- Turns a flat conveyor belt round at the end of a rail. The datum is the rail's face, on the roller's axis.
- Belt: 3 mm wide and 1 mm thick, running from 0.4 to 3.4 mm off the face. Its outer surface must be 16 mm above the axis, where boards lie on it.
- Nothing but the belt may touch the boards or the parts on their underside. A board's edge runs along the rail's face, and the conveyor may use only the first 5 mm from it; further in, parts may hang below the board.
- Ball bearing 625 (5 x 16 x 5 mm), standing from 1 to 6 mm off the face on a fixed screw.
- Belt speed 0.4 m/s, about 255 rpm. A board's drag adds 3 N to the belt's tension.
- The belt must not wander off sideways.
- Indoor use, two shifts. 200 a year.

The belt's surface and its thickness fix the running diameter at 30 mm. On one side the rail's face keeps the belt in place, so the roller needs only one flange, on the far side. I make that flange 31.6 mm across. It stands 0.8 mm above the track and stays 0.2 mm under the belt's surface, so a board's bare edge clears it.

The track is 3.2 mm wide for a 3 mm belt and begins 0.3 mm off the rail, so the roller does not rub. The whole roller ends 5 mm off the face, 1 mm short of the bearing's end. If it ran on to 6.5 mm, just past the bearing, the flange would strike parts that hang below a board between 5 and 6.5 mm from its edge. At 5 mm the flange is 1.5 mm thick, the bore still grips 4 of the bearing's 5 mm, and the bearing's bare end lies 8 mm under the boards.

It is pressed onto the bearing's outer ring with 0.011 mm of interference, and a small chamfer leads the ring in. Track and bore must run true to each other, so both are turned in one chucking. Brass C360 cuts quickly and needs no plating.

The part in build123d (millimetres):

```python
"""Idler roller."""

from build123d import *

BELT_W = 3
ROLLER_D = 30
TIGHT = 0.011
EDGE_ZONE = 5  # further in, parts may hang below the board


def outline(*corners):
    """A polygon; a third number rounds that corner."""
    with BuildSketch(mode=Mode.PRIVATE) as shape:
        Polygon(*[c[:2] for c in corners], align=None)
        for u, v, radius in (c for c in corners if len(c) > 2):
            fillet(shape.vertices().sort_by_distance((u, v, 0))[0], radius)
    return shape.sketch


def turned(*corners, mode=Mode.ADD):
    """A section of (radius, z) revolved about z."""
    revolve(Plane.XZ * outline(*corners), Axis.Z, mode=mode)


ROLLER_RIM = [(ROLLER_D / 2, 0.3), (ROLLER_D / 2, BELT_W + 0.5), (ROLLER_D / 2 + 0.8, BELT_W + 0.5)]

with BuildPart() as p:
    turned((8.3, 0.3), *ROLLER_RIM, (ROLLER_D / 2 + 0.8, EDGE_ZONE), ((16 - TIGHT) / 2, EDGE_ZONE), ((16 - TIGHT) / 2, 0.6))  # on a bearing 625

result = p.part
```
